A welding robot's pedestal has a column in two lengths, and I need the piece that joins them. Both lengths are 250 mm square mild steel tube with an 8 mm wall and 20 mm corner radii, one ending squarely below the piece and one starting squarely above it, on the same centre line.

The robot tilts the column with up to 2,450 N m, in any direction. Air must be able to pass between the two tubes while the pedestal is made. Keep within 400 mm square, so that nobody trips over it. The pedestal is painted and stands in a dusty welding hall. We need 400 a year.

The tubes line up, so the load passes straight through the piece. A 250 mm tube with an 8 mm wall has a section modulus of about 580 cm³, or 430 cm³ across its corners, and 2,450 N m puts at most 6 MPa in it. A flat plate between the tubes is enough.

I make it of S235, which welds readily to the tubes, and laser-cut it 370 mm square and 15 mm thick. That leaves a 60 mm ledge all round each tube, with ample room for a fillet weld. The thickness serves flatness under two rings of weld more than strength.

A 60 mm hole in the middle lets air pass between the tubes. The corners have 15 mm radii, and both rims a 0.5 mm chamfer, so that they don't cut hands and paint holds on the edge.

The model, in build123d:

```python
"""Mid flange."""

import math
from collections import namedtuple
from build123d import *

STOCK = 3
PITCH = {3: 0.5, 4: 0.7, 5: 0.8, 6: 1, 8: 1.25, 10: 1.5, 12: 1.75, 16: 2, 20: 1.5, 25: 1.5}
LEAD_IN = 0.5
PLATE_CHAMFER = 0.5  # round the rims of the pedestal's plates
RAMP_ANGLE, RAMP_L = 20, 3  # leads an O-ring into its bore
SLIP = 0.04  # off the diameter of a spigot that slides into its bore
NOTCH_W = 6
Holes = namedtuple("Holes", "face at d depth kind through sink", defaults=("plain", True, None))
Bores = namedtuple("Bores", "face steps")
Flat = namedtuple("Flat", "face size r deep")
Notch = namedtuple("Notch", "face start end deep")
PinSlot = namedtuple("PinSlot", "face at d deep")


def facing(way, x=0, y=0, z=0):
    """The plane through a point that looks along an axis, such as "-Y"."""
    normal = Vector(*[(way[1] == axis) * (1 if way[0] == "+" else -1) for axis in "XYZ"])
    return Plane((x, y, z), x_dir=(0, 1, 0) if way[1] == "X" else (1, 0, 0), z_dir=normal)


def slot_ends(slot):
    """The two end circles of a dowel's slot, 1 to each side of it."""
    at = Vector(*slot.at)
    return [(*tuple(at + at.normalized() * way)[:2], (slot.d + SLIP) / 2) for way in (-1, 1)]


TOP = facing("+Z")
PLATE_T = 15
FLANGE = 370
VENT = 60


def spun(profile, at=Plane.XY):
    """A solid of revolution about the plane's Z from (radius, z) corners."""
    points = [Vector(r, 0, z) for k, (r, z) in enumerate(profile) if (r, z) != profile[k - 1]]
    return Solid.revolve(Face(Wire.make_polygon(points)), 360, Axis.Z).moved(at.location)


def oblong(x0, x1, y0, y1, r):
    return [(x1 - r, y0 + r, r), (x1 - r, y1 - r, r), (x0 + r, y1 - r, r), (x0 + r, y0 + r, r)]


def centred(w, h, r):
    return oblong(-w / 2, w / 2, -h / 2, h / 2, r)


def around(circles, inset=0):
    """The outline that a belt takes round the circles (x, y, radius), counter-clockwise."""
    circles = [(Vector(x, y), r - inset) for x, y, r in circles]
    normals = []
    for (a, ra), (b, rb) in zip(circles, circles[1:] + circles[:1]):
        way = b - a
        normals.append(math.atan2(way.Y, way.X) - math.acos((ra - rb) / way.length))
    on = lambda k, angle: circles[k][0] + Vector(math.cos(angle), math.sin(angle)) * circles[k][1]
    edges = []
    for k, (_, r) in enumerate(circles):
        if abs(r) > 1e-9:
            sweep = (normals[k] - normals[k - 1]) % math.tau - (math.tau if r < 0 else 0)
            edges.append(Edge.make_three_point_arc(*(on(k, normals[k - 1] + sweep * f) for f in (0, 0.5, 1))))
        edges.append(Edge.make_line(on(k, normals[k]), on((k + 1) % len(circles), normals[k])))
    return Wire(edges)


def plate(circles, z0, z1, at=Plane.XY, inset=0):
    return Solid.extrude(Face(around(circles, inset)).moved(at.offset(z0).location), at.z_dir * (z1 - z0))


def hole_shape(holes):
    """One hole of a pattern, from its face down; a blind thread ends in its tap drill."""
    r, deep = holes.d / 2, -holes.depth
    profile = [(0, 0), (holes.sink[0] / 2, 0), (holes.sink[0] / 2, -holes.sink[1]), (r, -holes.sink[1])] if holes.sink else [(0, 0), (r, 0)]
    profile.append((r, deep))
    if holes.through:
        return spun(profile + [(0, deep)])
    if holes.kind == "tap":
        r, end = r - PITCH[holes.d] / 2, deep - 3 * PITCH[holes.d]
        profile += [(r, deep), (r, end)]
        deep = end
    return spun(profile + [(0, deep - r * math.tan(math.radians(20)))])


def bore_shape(bores, above=STOCK + 2):
    """Stepped bores, cut from above their face so that the casting's stock goes too."""
    profile, level = [(0, above)], above
    for d, depth, *fit in bores.steps:
        mouth = min(level, 0)
        wide, long = (RAMP_L * math.tan(math.radians(RAMP_ANGLE)), RAMP_L) if fit == ["seal"] else (LEAD_IN, LEAD_IN)
        profile += [(d / 2 + wide, level), (d / 2 + wide, mouth), (d / 2, mouth - long)] if fit else [(d / 2, level)]
        profile.append((d / 2, -depth))
        level = -depth
    return spun(profile + [(0, level)], bores.face)


def places(holes, lift=0):
    return [holes.face.location * Pos(x, y, lift) for x, y in holes.at]


def machine(*features):
    """Cuts flats, notches, slots, bores and hole patterns from the piece that is being built."""
    for flat in (f for f in features if isinstance(f, Flat)):
        add(plate(centred(*flat.size, flat.r), 0, flat.deep, flat.face), mode=Mode.SUBTRACT)
    for notch in (f for f in features if isinstance(f, Notch)):
        add(plate([(*notch.start, NOTCH_W / 2), (*notch.end, NOTCH_W / 2)], -notch.deep, STOCK, notch.face), mode=Mode.SUBTRACT)
    for slot in (f for f in features if isinstance(f, PinSlot)):
        add(plate(slot_ends(slot), -slot.deep, STOCK, slot.face), mode=Mode.SUBTRACT)
    for cuts in ([bore_shape(f) for f in features if isinstance(f, Bores)],
                 [hole_shape(f).moved(place) for f in features if isinstance(f, Holes) for place in places(f)]):
        if cuts:
            add(cuts, mode=Mode.SUBTRACT)


with BuildPart() as part:
    add(plate(centred(FLANGE, FLANGE, 15), 0, PLATE_T))
    chamfer(part.edges().filter_by(Plane.XY), PLATE_CHAMFER)
    machine(Holes(TOP.offset(PLATE_T), [(0, 0)], VENT, PLATE_T))

result = part.part
```
